A sprung pin keeps a pneumatic gate open when the air fails, and this cap closes the bore in which it slides, backs its spring and stops the pin after 3.5 mm of lift. The bore is 14 mm wide and opens to 15.2 mm at the face of an aluminium cylinder block, where M3 threads lie 11 mm on either side of its axis and the block ends 9.3 mm from that axis, at right angles to the line of the threads. Air at up to 0.6 MPa lifts the pin against the spring, so the cap bears at most 0.6 x 154 mm² = 92 N through the spring and the pin's 6 mm stem; a little air may leak past the pin's seal. The drive stands in room air at 5 to 60 °C, and 400 caps are needed a year.

The cap is a lid, a spring seat and a stop in one, and a flat plate does all three. I laser cut it from 1.52 mm 304 sheet, which needs no tool and no coating.

It is 18 x 32 mm. The 18 mm cover the 15.2 mm mouth by 1.4 mm on each side and stay 0.3 mm inside the block's end. The 32 mm leave 3.3 mm of metal outside the 3.4 mm screw holes.

The pin presses in the middle, between screws 22 mm apart. Taken as a simple beam, less the hole in its centre, the plate sees 92 N x 22 mm / 4 / 6.2 mm³ = 82 MPa, well below the yield of 304.

The 2 mm hole in the centre is a vent. Without it, air that leaks past the pin's seal would collect behind the pin and keep it from lifting.

The part in FreeCAD (millimetres):

```python
"""Lock cap."""

import FreeCAD as App
import Part
from FreeCAD import Vector

CLEAR = {2.5: 2.7, 3: 3.4, 4: 4.5, 5: 5.5, 6: 6.6, 8: 9}
CAP_SIZE = (18, 32, 3)
CAP_T = 1.52
CAP_VENT = 2
CAP_SCREW_Z = 11
SIDES = (-1, 1)
CAP_SCREWS = [(0, t * CAP_SCREW_Z) for t in SIDES]

width, height, radius = CAP_SIZE
cap = Part.makeBox(width, height, CAP_T, Vector(-width / 2, -height / 2, 0))
corners = [e for e in cap.Edges if abs(e.CenterOfMass.z - CAP_T / 2) < 1e-6]
cap = cap.makeFillet(radius, corners)

holes = [Part.makeCylinder(CAP_VENT / 2, CAP_T + 2, Vector(0, 0, -1))]
for x, y in CAP_SCREWS:
    holes.append(Part.makeCylinder(CLEAR[3] / 2, CAP_T + 2, Vector(x, y, -1)))
cap = cap.cut(holes)

result = cap
Part.show(result)
```
